Each time a 13.5 kg battery is lowered into the drone, its power plug lands on a socket that looks up through a window in the top cover. Keep rain and dust out of that joint. One per drone, 200 a year.

Datum is the socket's centre, z = 0 on its top, which is level with the cover.
- The window is 71.4 x 17.4 mm; the socket body inside it is 70 x 16 mm and floats slightly.
- Six contact blades stand within x ±25 and y ±7. Two 5 mm guide pins stand at x ±31.
- The battery's flat underside stops at z 3.5. It reaches x ±40, and 12 mm forward of centre.
- The cover's recess is 86 mm wide and ends 13 mm forward.

The seal must stay on the drone, and its push must remain well below the battery's weight.

The seal has to bridge the slit between cover and socket as well as the gap under the battery, so I make one flat frame that lies over both. It is 78 x 22 mm: 3.3 mm beyond the window at the ends and 2.3 mm at the sides, still under the battery's face.

The middle is open, 52 x 14 mm, for the blades. The two pins pass through 5 mm holes, close enough for the foam to seal round them.

Closed-cell EPDM foam, 5 mm thick, is squeezed to 3.5 mm, or 30%. At roughly 40 kPa over 950 mm² it pushes with about 40 N, against 132 N of battery weight. Foam this soft also lets the socket float.

An adhesive back holds it to the cover. It is laser-cut from sheet, so 200 a year need no tool.

CAD program (build123d, mm):

```python
"""Plug gasket."""

from build123d import *

UP = (0, 0, 1)
CUT = Mode.SUBTRACT
PLUG_HALF = 35
PLUG_W = 16
PLUG_PINS = (31, -31)
PLUG_PIN_D = 5
PLUG_SEAL = (5, 3.5)


def outline(plane, points):
    """A closed sketch through (u, v) corners; a third number rounds that corner."""
    with BuildSketch(plane) as sketch:
        Polygon(*[p[:2] for p in points], align=None)
        for u, v, radius in (p for p in points if len(p) == 3):
            fillet(sketch.vertices().sort_by_distance((u, v, 0))[0], radius)
    return sketch.sketch


def oblong(u0, u1, v0, v1, *radius):
    return [(u0, v0, *radius), (u1, v0, *radius), (u1, v1, *radius), (u0, v1, *radius)]


def along_z(points, z0, z1, mode=Mode.ADD):
    extrude(outline(Plane.XY.offset(z0), points), z1 - z0, dir=UP, mode=mode)


def slab(x0, x1, y0, y1, z0, z1, mode=Mode.ADD):
    with Locations(((x0 + x1) / 2, (y0 + y1) / 2, (z0 + z1) / 2)):
        Box(abs(x1 - x0), abs(y1 - y0), abs(z1 - z0), mode=mode)


def barrel(d, z0, z1, places=((0, 0),), mode=Mode.ADD):
    with Locations(*places), Locations((0, 0, (z0 + z1) / 2)):
        Cylinder(d / 2, abs(z1 - z0), mode=mode)


BLADES_X = (-24, -16, -8, 8, 16, 24)

with BuildPart() as gasket:  # between the cover and the battery's plug
    along_z(oblong(-PLUG_HALF - 4, PLUG_HALF + 4, -PLUG_W / 2 - 3, PLUG_W / 2 + 3, 2), 0, PLUG_SEAL[0])
    slab(BLADES_X[0] - 2, BLADES_X[-1] + 2, 1 - PLUG_W / 2, PLUG_W / 2 - 1, 0, PLUG_SEAL[0], CUT)
    barrel(PLUG_PIN_D, 0, PLUG_SEAL[0], [(x, 0) for x in PLUG_PINS], CUT)

result = gasket.part
```
